- Three of these near the rim of an air-film gripper keep thin silicon, glass and circuit boards level and clear of its metal face.
- Pocket, from the face down: 5 mm H7 for 3.8 mm, then 4.85 mm to a flat floor at 4.3 mm. A 1.7 mm hole runs on from the floor's centre to the back.
- Crown: 0.4 mm over the face, within 0.05 mm.
- Load: at worst 10 N down on one crown and 1 N sideways.
- It must not mark the work, and must stay in place from 0 to 60 °C, yet come out by hand tool when worn.
- Quantity: 6,000 a year.

A plain round part at 6,000 a year does not need a mould. I turn it from acetal rod and part it to length in one set-up, which also holds the height: 4.7 mm long in a 4.3 mm pocket gives the 0.4 mm.

The shank is 4.97 mm, free in the bore. Only a band 0.3 mm wide and 5.09 mm across grips, 2 mm above the foot and so inside the reamed length. A short band keeps the pressing force low and barely stretches the stud. I estimate 145 N of grip when new; what remains after long heat must be tested.

The foot tapers to 4.37 mm over 0.8 mm, which starts it in the bore and clears the step to 4.85 mm. Any parting pip lies over the 1.7 mm hole, so the foot still sits flat, and a pin through that hole pushes a worn stud out. The crown's edge is rounded 0.5 mm to spare the work, and a shallow drilled dimple removes any pip at its centre.

The model, in build123d:

```python
"""Stud. A rim spacer; the origin is the middle of its foot."""

from math import radians, tan
from build123d import *

DRILL_POINT = 140
SPACER_LEAD_H = 0.8
SPACER_LEAD_W = 0.3
STUD_D = 5  # the pocket is reamed H7
STUD_H = 4.7
STUD_EDGE_R = 0.5
STUD_PRESS = 0.09  # interference of the band, which alone holds it; its grip in the cold after long heat must be tested
STUD_PLAY = 0.03  # over and under the band
STUD_BAND_Z = 2  # over the foot
STUD_BAND_H = 0.3
STUD_BAND_RAMP = 0.15
DIMPLE_D = 1.4
STUD_SIDE = [
    ((STUD_D - STUD_PLAY) / 2, STUD_H, STUD_EDGE_R),
    ((STUD_D - STUD_PLAY) / 2, STUD_BAND_Z + STUD_BAND_H + STUD_BAND_RAMP),
    ((STUD_D + STUD_PRESS) / 2, STUD_BAND_Z + STUD_BAND_H),
    ((STUD_D + STUD_PRESS) / 2, STUD_BAND_Z),
    ((STUD_D - STUD_PLAY) / 2, STUD_BAND_Z - STUD_BAND_RAMP),
    ((STUD_D - STUD_PLAY) / 2, SPACER_LEAD_H),
    ((STUD_D - STUD_PLAY) / 2 - SPACER_LEAD_W, 0),
]


def point_h(d, angle=DRILL_POINT):
    """Height of a cone of that diameter and included angle."""
    return d / 2 / tan(radians(angle / 2))


def half_section(*corners):
    """The sketch for a revolve about Z."""
    with BuildSketch(Plane.XZ) as section:
        Polygon(*[corner[:2] for corner in corners], align=None)
        for r, z, radius in (corner for corner in corners if len(corner) == 3):
            fillet(section.vertices().sort_by_distance((r, z, 0))[0], radius)
    return section.sketch


with BuildPart() as stud:
    # Crown, shank, band and lead-in
    revolve(half_section((0, 0), *reversed(STUD_SIDE), (0, STUD_H)), Axis.Z)
    # Dimple in the crown; the drill's point leaves no pip in it
    revolve(half_section((0, STUD_H), (0, STUD_H - point_h(DIMPLE_D)), (DIMPLE_D / 2, STUD_H)), Axis.Z, mode=Mode.SUBTRACT)

result = stud.part
```
